Before a loaded fuse is opened, a line worker hangs a portable breaking tool beside it, on a 10 mm round bar to the left or right. The bars must also steer the fuse tube as it swings shut. They are carried by an upright steel strap, 22 mm wide and 5 mm thick; measure from its rear face and lower end. The tube's axis stands 26 mm ahead, and its top fitting, 33 mm in diameter, reaches 14 mm up when closed. The tube arrives from the front. The tool loads one bar with up to 200 N, and must not slip off forward. Everything stays within 120 mm across, and lives outdoors in rain and ice. Yearly need: 30,000 sets.

One 10 mm rod makes both bars, so a single crosspiece welded behind the strap holds them in line. It is S355, bent on a wire bender and galvanised together with the strap after welding.

From the crosspiece, two arms run forward 45 mm apart between centres. That leaves 35 mm for the 33 mm fitting, at least 1 mm on each side, which centres the closing tube. The arms slope down 13°, then turn outward, back and up into horns, so a hung tool settles in the bend and can't slide off the front.

With 200 N at the front of the bend, 69 mm ahead of the crosspiece, the arm sees 13.8 N·m, or 141 MPa, against 355 MPa yield. Bends have a 12 mm centreline radius with straights between them for the bender. The ends are chamfered 1 mm, and the whole is 107 mm across.

CAD program (CadQuery, mm):

```python
"""Hooks.

The origin is the middle of the crosspiece, 5 mm behind the strap's rear face
and 20.5 mm above its lower end; x points forward and z up.
"""

from math import cos, radians, sin
import cadquery as cq


def polar(length, angle, start=(0, 0)):
    return (start[0] + length * cos(radians(angle)), start[1] + length * sin(radians(angle)))


HOOK_D = 10
HOOK_R = 12
HOOK_SPAN = 45
HOOK_CHAMFER = 1
HOOK_KNEE = polar(78.5, -13)
HOOK_HALF = [(0, HOOK_SPAN / 2, 0), (HOOK_KNEE[0], HOOK_SPAN / 2, HOOK_KNEE[1]), (59.5, 50, 12)]
HOOK_PATH = [(x, -y, z) for x, y, z in HOOK_HALF[::-1]] + HOOK_HALF

path = cq.Wire.makePolygon([cq.Vector(*p) for p in HOOK_PATH]).fillet(HOOK_R)

hooks = (
    cq.Workplane(cq.Plane(origin=path.startPoint(), normal=path.tangentAt(0)))
    .circle(HOOK_D / 2)
    .sweep(path, transition="transformed")
    .faces("%PLANE")
    .edges()
    .chamfer(HOOK_CHAMFER)
)

result = hooks
```
